This label closes the control panel of a laboratory shaker against spills and ethanol wipes, and passes the push of a gloved finger to ten switches (1.6 N, 0.25 mm travel); 2,000 are needed a year. It lies in a recess 0.6 mm deep and 167.6 mm wide, whose bowed edges run, from the middle of the lower key row, from y = -13.3 at the corners to -20.8 in the middle, and from 81.3 to 86.3 at the top. Switch plungers, 3.5 mm across, stand 0.5 mm above the recess floor at x = ±10.6 and ±31.8 on y = 0 and 22.5, at (63, 11) for start and at (63, 59) for short mix, and a display with a 93 x 27 mm bezel lies at (0, 59.5) behind a 100 x 34 mm clear pane flush with the floor.

A closed film keeps liquid out of ten key holes at once. It is polycarbonate, 0.3 mm thick, formed over a warm tool and then routed to its outline.

The keys are embossed by 0.6 mm. That leaves 0.1 mm over each plunger, so the glued film doesn't hold a switch down, and gloved fingers can feel the edges. The eight arrow keys are 13.5 mm across, start is 17 mm, and short mix is an oval of 17 x 12 mm. With the film's own stiffness I expect about 3.5 N a press, which is still to be tested.

The display window is a routed opening of 81 x 16 mm. Round it the film laps the pane by 9 mm or more, which hides its edge and the bezel. The outline stays 0.8 mm clear of the recess all round.

The part in CadQuery (millimetres):

```python
"""Overlay."""

import cadquery as cq

OVERLAY_W, OVERLAY_TOP, OVERLAY_BOTTOM, OVERLAY_R = 166, (80.5, 85.5), (-12.5, -20), 3
FILM, EMBOSS = 0.3, 0.6
ARROWS, ARROW_D = [(21.2 * (k - 1.5), y) for y in (22.5, 0) for k in range(4)], 13.5
START, START_D, MIX, MIX_SIZE = (63, 11), 17, (63, 59), (17, 12)
WINDOW = (81, 16)
WINDOW_Y = 59.5
WINDOW_R = 1


def bowed(width, back, front, radius, thickness):
    """A rounded outline whose back and front are each (y at the corners, y in the middle)."""
    x = width / 2
    return (
        cq.Workplane("XY")
        .moveTo(x, back[0])
        .threePointArc((0, back[1]), (-x, back[0]))
        .lineTo(-x, front[0])
        .threePointArc((0, front[1]), (x, front[0]))
        .close()
        .extrude(thickness)
        .edges("|Z")
        .fillet(radius)
    )


def key_domes(z):
    """The embossed keys, standing on height z."""
    return (
        cq.Workplane("XY", origin=(0, 0, z))
        .pushPoints(ARROWS)
        .circle(ARROW_D / 2)
        .pushPoints([START])
        .circle(START_D / 2)
        .pushPoints([MIX])
        .slot2D(*MIX_SIZE)
        .extrude(EMBOSS, taper=62)
    )


window = (
    cq.Workplane("XY", origin=(0, WINDOW_Y, 0))
    .rect(*WINDOW)
    .extrude(FILM)
    .edges("|Z")
    .fillet(WINDOW_R)
)

result = (
    bowed(OVERLAY_W, OVERLAY_TOP, OVERLAY_BOTTOM, OVERLAY_R, FILM)
    .cut(window)
    .union(key_domes(FILM))
    .cut(key_domes(0))
)
```
